This plate is the left wall of a small tracked robot's hull and carries that side's running gear; 2,000 a year, used indoors, where children's hands touch every edge. Measured from the floor under the middle wheel (x rearward, z up, mm), it holds M6 axles at (−87, 23.5), (0, 23.5), (87, 23.5) and (20, 75), a tensioning axle at (−119.7, 58) that shifts 2.5 forward and 3 back and is pulled rearward by up to 73 N, 26 outboard, and a gearmotor at (118, 59) with a 7 mm boss and two M3 threads 17 apart on a level line. M3 screws from outside join it to cross panels at (−68, 82.5), (−38, 82.5), (−96.8, 74.4), (−88, 42), (−68, 42), (153.9, 65.8) and (156.2, 54), and others from above hold a deck, underside at z = 116, at x = −7 and 121, 11 inboard of the outer face. In the same row a sensor's two M3 nuts hang under the deck, at x = 15 and 31.

Nearly everything here is a hole in one plane; only the deck needs a surface square to it. One sheet with one bend does both: 1.5 mm 5052-H32, laser cut, bent, then anodised.

The bend makes a ledge along the top, 147 mm long, reaching 20 mm inboard with its upper face at z = 116. Two 4.2 mm holes in it take press-in nuts, so the deck's screws need no spanner below. The ledge also stiffens the top edge.

Round each of the three lower axles the outline swells into a lobe that leaves at least 9 mm of sheet from the axle's centre. The tensioning axle gets a slot 6.4 mm wide with 5.5 mm of travel. Its pull makes 73 × 26 = 1.9 N m on the sheet round that slot; how far the sheet gives is to be tested.

Three windows are cut in the web. The mill breaks outline and windows by 0.3 mm on both faces, for the hands.

The model, in build123d:

```python
"""Left side plate, seen from outside: x rearward, y up from the floor (the brief's z).
The outer face lies at z = 0, and -z is inboard. The 0.3 mm edge breaks are left undrawn."""

from math import acos, atan2, cos, degrees, radians, sin, tan
from build123d import *

CLEAR_M3 = 3.4
CLEAR_M6 = 6.4
SLOT = 3.2
CLINCH_HOLE = 4.2
HULL_T = 1.5
HULL_Y = 70
DECK_T = 2
DECK_Z = 118
DECK_FRONT = -18
DECK_REAR = 133
LEDGE_Z, LEDGE_WIDE = DECK_Z - DECK_T, 17
DECK_SCREWS_X, DECK_SCREW_Y = (-7, 121), 59
HOOD_Z = 90
NOSE_X = -94
NOSE_ANGLE = 45
HOOD_SCREWS_X, HOOD_SCREW_Z = (-68, -38), 82.5
NOSE_SCREW = (13, 9)  # down the slope, under it
CHIN_SCREWS_X, CHIN_SCREW_Z = (-88, -68), 42
TAIL_TOP, TAIL_LEAN, TAIL_HIGH = (159, 79), 11, 35
TAIL_SCREWS, TAIL_SCREW_IN = (12, 24), 7.5
KNUCKLE_R = 2
CLEAT_TOP = 3
WHEEL_D = 37
AXLE_Z = CLEAT_TOP + KNUCKLE_R + WHEEL_D / 2
WHEELBASE = 174
IDLER, ROLLER, SPROCKET = (-119.7, 58), (20, 75), (118, 59)
WHEELS = {"idler": IDLER, "front wheel": (-WHEELBASE / 2, AXLE_Z), "middle wheel": (0, AXLE_Z), "rear wheel": (WHEELBASE / 2, AXLE_Z), "top roller": ROLLER}
IDLER_TRAVEL = (-2.5, 3)  # from where a new track is taut; takes up one link's length
MOTOR_HOLES = 17
MOTOR_BOSS = 7
HORN_CIRCLE = 14


def polar(radius, angle, centre=(0, 0)):
    return centre[0] + radius * cos(radians(angle)), centre[1] + radius * sin(radians(angle))


def outline(corners):
    """A face through corners (x, y), or (x, y, r) where the corner is rounded."""
    runs = []
    for k, corner in enumerate(corners):
        here, before, after = (Vector(*c[:2]) for c in (corner, corners[k - 1], corners[(k + 1) % len(corners)]))
        if len(corner) == 2:
            runs.append([here])
            continue
        a, b = (before - here).normalized(), (after - here).normalized()
        half, r = acos(a.dot(b)) / 2, corner[2]
        runs.append([here + a * r / tan(half), here + (a + b).normalized() * (r / sin(half) - r), here + b * r / tan(half)])
    return arcs_and_lines(runs)


def arcs_and_lines(runs):
    """A face through single points and three-point arcs, joined by straight lines."""
    runs, edges = [[Vector(p) for p in run] for run in runs], []
    for run, following in zip(runs, runs[1:] + runs[:1]):
        if len(run) == 3:
            edges.append(Edge.make_three_point_arc(*run))
        if (following[0] - run[-1]).length > 1e-6:
            edges.append(Edge.make_line(run[-1], following[0]))
    face = Face(Wire(edges))
    return face if face.normal_at().Z > 0 else -face


def slot(a, b, wide):
    way = degrees(atan2(b[1] - a[1], b[0] - a[0]))
    return arcs_and_lines([[polar(wide / 2, way + turn + k, end) for k in (-90, 0, 90)] for end, turn in ((b, 0), (a, 180))])


def disc(d, at=(0, 0)):
    return Face(Wire.make_circle(d / 2, Plane((*at, 0))))


def ring_of(count, start=0, centre=(0, 0), d=HORN_CIRCLE):
    return [polar(d / 2, start + 360 / count * k, centre) for k in range(count)]


def bend(sheet, a, b, angle, t):
    """Adds a bend of radius t along the edge a to b of a sheet that lies to its left, upward for a positive angle.
    Gives the flange's plane: x along the bend from its middle, y away from it."""
    along = (Vector(b) - Vector(a)).normalized()
    middle = (Vector(a) + Vector(b)) / 2
    edge = sheet.location * Plane(middle, x_dir=-along, z_dir=(0, 0, 1)).location
    half, centre = (Vector(b) - Vector(a)).length / 2, 2 * t if angle > 0 else -t
    section = Face(Wire.make_polygon([(-half, 0, 0), (half, 0, 0), (half, 0, t), (-half, 0, t)]))
    revolve(section.moved(edge), Axis((0, 0, centre), (1 if angle > 0 else -1, 0, 0)).located(edge), abs(angle))
    return Plane(edge * Pos(0, 0, centre) * Rot(angle, 0, 0) * Pos(0, 0, -centre))


def tab(half, high, r=3):
    return outline([(-half, 0), (half, 0), (half, high, r), (-half, high, r)])


def on_slope(down, under=0):
    """A place on the nose, in x and z."""
    return polar(under, NOSE_ANGLE - 90, polar(down, NOSE_ANGLE + 180, (NOSE_X, HOOD_Z)))


def on_tail(down, inward=0):
    """A place on the rear panel, in x and z."""
    return polar(inward, TAIL_LEAN + 180, polar(down, TAIL_LEAN - 90, TAIL_TOP))


PANEL_SCREWS = [*((x, HOOD_SCREW_Z) for x in HOOD_SCREWS_X), on_slope(*NOSE_SCREW), *((x, CHIN_SCREW_Z) for x in CHIN_SCREWS_X)]
TAIL_BOLTS = [on_tail(down, TAIL_SCREW_IN) for down in TAIL_SCREWS]
side = -1

top, lobe = LEDGE_Z - 2 * HULL_T, AXLE_Z - 12
sheet = Plane.XY.offset(0 if side > 0 else -HULL_T)
with BuildPart() as plate:
    with BuildSketch(sheet):
        add(outline([(DECK_FRONT + 1, top), (DECK_FRONT + 1, 110, 1), (-9, 110, 1.5), (-34, HOOD_Z - 0.5, 4), (-92, HOOD_Z - 0.5, 4), (-114, 68, 3), (-129, 68, 10),
                     (-129, 52, 10), (-92, lobe - 1, 12), (-62, 25, 20), (-26, 25, 20), (0, lobe, 15), (26, 24, 20), (47, 25, 20), (WHEELBASE / 2, lobe, 20),
                     (*on_tail(TAIL_HIGH + 3), 5), (*TAIL_TOP, 3), (101, 95, 2), (110, 102, 4), (135.5, 102, 5), (135.5, top, 5), (DECK_REAR - 3, top)]))
        add(outline([(-15, 93, 1), (8, 93, 3), (27, 104, 1.5), (22, 108.5, 2), (1, 108.5, 3)]), mode=Mode.SUBTRACT)
        add([outline([(-45, 50, 3), (2, 50, 3), (2, 61, 3), (-50, 61, 3)]), outline([(38, 49, 3), (75, 49, 3), (80, 60, 3), (38, 60, 3)])], mode=Mode.SUBTRACT)
        add([disc(CLEAR_M6, p) for p in WHEELS.values() if p != IDLER], mode=Mode.SUBTRACT)
        add(slot(*((IDLER[0] + x, IDLER[1]) for x in IDLER_TRAVEL), CLEAR_M6), mode=Mode.SUBTRACT)
        add([disc(CLEAR_M3, p) for p in (*PANEL_SCREWS, *TAIL_BOLTS, (130, 107), *ring_of(2, 0, SPROCKET, MOTOR_HOLES))], mode=Mode.SUBTRACT)
        add(disc(MOTOR_BOSS + 0.3, SPROCKET), mode=Mode.SUBTRACT)
    extrude(amount=HULL_T)
    front, rear = DECK_FRONT + 1, DECK_REAR - 3
    middle = (front + rear) / 2
    with BuildSketch(bend(sheet, (rear, top), (front, top), 90 * side, HULL_T)):
        add(tab((rear - front) / 2, LEDGE_WIDE))
        row = HULL_Y - 2 * HULL_T - DECK_SCREW_Y
        add([disc(CLINCH_HOLE, (x - middle, row)) for x in DECK_SCREWS_X], mode=Mode.SUBTRACT)
        add(slot((8 - middle, row), (48 - middle, row), 7.5), mode=Mode.SUBTRACT)  # room for the sensor's nuts
        add(slot((64 - middle, row), (108 - middle, row), SLOT), mode=Mode.SUBTRACT)
    extrude(amount=HULL_T)

result = plate.part
```
